Inside each tubular housing of a crawler, the equipment must come out in one piece with the rear cap. One design has to serve both the battery housing and the computer housing.

Datum: housing axis and the rear cap's inner face; distances run forward.

- Bore 174 mm; the front cap's inner face is at 297 mm.
- Rear cap: M3 threads 50 mm either side, 63 mm below the axis.
- Battery: 126 × 170 × 80 mm high, 2.2 kg, centred at 105 mm; M4 threads on 100 × 140 mm.
- Small units at 205, 232 and 267 mm; M4 threads 64 mm apart across.
- Computer cards: PC/104 hole pattern, centred at 82 mm.
- The front cap holds a relief valve, 58 mm above the axis; air must reach it.
- The vehicle also works upside down.
- 20 a year.

Everything stands on one floor, so a folded sheet does the job: 2 mm 5052-H32, which bends without cracking, cut by laser.

The floor's top lies 48 mm below the axis. The battery's lower corners are then 79 mm from the axis, inside the 87 mm radius, and its top is well clear. The floor is 132 mm wide.

The rear foot is folded down and screwed to the cap, so cap and tray draw out together. The front end is not screwed to its cap. Its foot is folded up instead and shaped to a radius of 86.6 mm, 0.4 mm less than the bore. It steadies the tray whichever way up the vehicle is. A 100 mm hole in it, centred 20 mm above the axis, keeps the way to the relief valve open.

On its way out this foot slides over the part of the bore where the rear cap's O-rings seal. A rim with sharp edges can score the bore there and let water in. The foot rests on the two corners where the rim ends, 42 mm below the axis. These corners are therefore rounded to 2 mm, and both edges of the rim to 0.5 mm. The rear foot passes the same place just ahead of its cap, so the edges of its rim are rounded too. The laser cuts the corners round with the outline; the edges are filed on the flat blank, before it is folded.

Over both feet the tray is 296 mm long, 1 mm less than the room between the caps.

Both sets of holes are cut in every tray, so one part serves both housings. Two windows save weight under the units.

CAD program (FreeCAD, mm):

```python
"""Tray. x = 0 is its middle, 148 mm ahead of the rear cap's inner face, and x runs aft; z = 0 is the floor's underside, 50 mm below the housing's axis."""

import math
import FreeCAD as App
import Part
from FreeCAD import Vector

CLEAR = {3: 3.4, 4: 4.5}
BEND_RADIUS = 3
HOUSING_SEAT, HOUSING_LENGTH = 174, 343
END_CAP_SPIGOT = 23
TRAY_Z, TRAY_T, TRAY_PLAY = -48, 2, 0.4
TRAY_HALF_WIDTH = 66
TRAY_SCREW_X, TRAY_SCREW_Z = 50, -63
TRAY_WINDOW = (100, 20)
TRAY_CORNER, TRAY_EDGE = 2, 0.5
BATTERY_L, BATTERY_Y = 170, 43
STACK_W, STACK_L, STACK_Y = 90.17, 95.89, 66
STACK_HOLES = ((5.08, 5.08), (85.09, 5.08), (8.89, 90.81), (82.55, 90.81))  # PC/104, from the card's corner
MODULE_YS, MODULE_SCREW_SPACING = (-57, -84, -119), 64


def corners(w, h, y=0):
    return [(a * w / 2, y + b * h / 2) for a in (-1, 1) for b in (-1, 1)]


TRAY_HALF = HOUSING_LENGTH / 2 - END_CAP_SPIGOT - 0.5  # to the outside of a foot
CARD_HOLES = [(x - STACK_W / 2, y - STACK_L / 2) for x, y in STACK_HOLES]
BATTERY_SCREWS, STACK_SCREWS = corners(100, 140, BATTERY_Y), [(x, y + STACK_Y) for x, y in CARD_HOLES]
MODULE_SCREWS = [(s * MODULE_SCREW_SPACING / 2, y) for y in MODULE_YS for s in (-1, 1)]

axis = TRAY_T - TRAY_Z  # height of the housing's axis
r = HOUSING_SEAT / 2 - TRAY_PLAY


def foot(x, z, way):
    """The part of a foot between its rim and the chord at z; way is 1 for a foot that points up, -1 for down."""
    y = math.sqrt(r**2 - (z - axis)**2)
    a, b = Vector(x, -y, z), Vector(x, y, z)
    rim = Part.Arc(a, Vector(x, 0, axis + way * r), b).toShape()
    return Part.Face(Part.Wire([rim, Part.makeLine(b, a)])).extrude(Vector(TRAY_T, 0, 0))


def rounded_window(x, length, width, radius):
    """A cutter through the floor, centred on (x, 0)."""
    box = Part.makeBox(length, width, TRAY_T, Vector(x - length / 2, -width / 2, 0))
    return box.makeFillet(radius, [e for e in box.Edges if abs(e.Length - TRAY_T) < 1e-3])


# The rear foot is folded down and screwed to the cap; the front one is folded up and fills the bore, so that the tray is held upside down too.
outside, inside = TRAY_HALF, TRAY_HALF - TRAY_T
front_z = TRAY_T + BEND_RADIUS + 2
rear_z = axis - math.sqrt(r**2 - TRAY_HALF_WIDTH**2)

# Floor with both bends
section = [
    (-outside, front_z), (-outside, 0), (inside, 0), (inside, rear_z),
    (outside, rear_z), (outside, TRAY_T), (-inside, TRAY_T), (-inside, front_z),
]
points = [Vector(x, -TRAY_HALF_WIDTH, z) for x, z in section]
floor = Part.Face(Part.makePolygon(points + points[:1])).extrude(Vector(0, 2 * TRAY_HALF_WIDTH, 0))
for x, radius in ((inside, BEND_RADIUS), (outside, BEND_RADIUS + TRAY_T)):
    floor = floor.makeFillet(radius, [
        e for e in floor.Edges
        if abs(e.CenterOfMass.y) < 0.01
        and abs(abs(e.CenterOfMass.x) - x) < 0.01
        and -1 < e.CenterOfMass.z < TRAY_T + 1
    ])

front_foot = foot(-outside, front_z, 1)
front_foot = front_foot.makeFillet(TRAY_CORNER, [e for e in front_foot.Edges if abs(e.Length - TRAY_T) < 1e-3])  # the front foot rests on the corners where its rim ends
rear_foot = foot(inside, rear_z, -1)
tray = floor.multiFuse([front_foot, rear_foot]).removeSplitter()

# Window and screw holes of the feet
along_x = Vector(1, 0, 0)
cutters = [Part.makeCylinder(TRAY_WINDOW[0] / 2, TRAY_T, Vector(-outside, 0, axis + TRAY_WINDOW[1]), along_x)]
cutters += [Part.makeCylinder(CLEAR[3] / 2, TRAY_T, Vector(inside, s * TRAY_SCREW_X, axis + TRAY_SCREW_Z), along_x) for s in (-1, 1)]

# Screw holes and windows of the floor
cutters += [Part.makeCylinder(CLEAR[4] / 2, TRAY_T, Vector(y, x, 0)) for x, y in BATTERY_SCREWS + MODULE_SCREWS]
cutters += [Part.makeCylinder(CLEAR[3] / 2, TRAY_T, Vector(y, -x, 0)) for x, y in STACK_SCREWS]
cutters.append(rounded_window(BATTERY_Y, BATTERY_L - 10, 62, 15))
cutters.append(rounded_window(MODULE_YS[1], 78, 44, 15))
tray = tray.cut(cutters).removeSplitter()

rims = [e for e in tray.Edges if isinstance(e.Curve, Part.Circle) and e.Curve.Radius > TRAY_HALF_WIDTH]
tray = tray.makeFillet(TRAY_EDGE, rims)  # the rims of both feet, which pass the O-rings' seat

result = tray
Part.show(result)
```
